A stacker's fork is welded to the front of a 25 mm back plate that is notched to pass over a fixed leg, and this part, behind the plate, carries the inner side of the fork's load across that notch to an upright roller arm. From the truck's centre line, the fork spans 100 to 285 mm, the leg 125 to 225, the notch 122 to 228 with its roof 80 mm above the floor when it rests on the leg, and the arm's inner face is at 228; the plate's lower edge is at 27 mm, a chain lug ends at 85 mm from the centre line, leads cross at 180 mm height, and 25 mm behind the lowered plate stands a fixed rib that reaches 80 mm height. Each fork brings 4.4 kN m at its heel, many times an hour, and 400 parts are needed a year.

The fork's inner wall hangs on plate that the notch cuts off from the arm. The doubler has to go round the notch, so it is an angled plate: a 26 mm wide foot beside the notch, and a bridge 78 mm deep above it that ends on the arm.

I cut it by laser from 20 mm S355, close to the back plate's own thickness and 5 mm short of the rib, and weld it to plate and arm. It starts 10 mm above the plate's lower edge, and its roof is 10 mm above the notch's. Those lands leave room for fillet welds that don't reach the leg. The foot's edge along the notch has no land and is only 3 mm from the leg, so it gets no weld.

Its inner edge at 96 mm stays 11 mm off the chain lug, and its top at 168 mm stays under the leads. The notch corner is rounded to 8 mm and the free upper corner to 30, since sharp ones would start cracks under repeated load.

CAD program (FreeCAD, mm):

```python
"""Heel doubler. It bridges the leg's notch behind the back plate, so that the fork's whole width bears on the roller arm.
It is drawn lying flat: x is the distance from the truck's centre line, y the height above the floor with the forks down, and z = 0 the middle of its thickness."""

import FreeCAD as App
import Part
from FreeCAD import Vector

LEG_Y = 175
LEG_W = 100
LEG_R = 8
LEG_TOP = 80
FORK_H = 63
FORK_TOP = 90
LEG_PLAY = 3
WELD_LAND = 10
DOUBLER_Y, DOUBLER_T, DOUBLER_TOP = 96, 20, 168
ARM_Y = LEG_Y + LEG_W / 2 + LEG_PLAY

low, notch, roof = FORK_TOP - FORK_H + WELD_LAND, LEG_Y - LEG_W / 2 - LEG_PLAY, LEG_TOP + WELD_LAND
points = [(DOUBLER_Y, low), (notch, low), (notch, roof), (ARM_Y, roof), (ARM_Y, DOUBLER_TOP), (DOUBLER_Y, DOUBLER_TOP)]
outline = Part.makePolygon([Vector(x, y, -DOUBLER_T / 2) for x, y in points + points[:1]])
doubler = Part.Face(outline).extrude(Vector(0, 0, DOUBLER_T))

for x, y, radius in ((notch, roof, LEG_R), (DOUBLER_Y, DOUBLER_TOP, 30)):
    corner = [e for e in doubler.Edges if e.CenterOfMass.distanceToPoint(Vector(x, y, 0)) < 0.001]
    doubler = doubler.makeFillet(radius, corner)

result = doubler
Part.show(result)
```
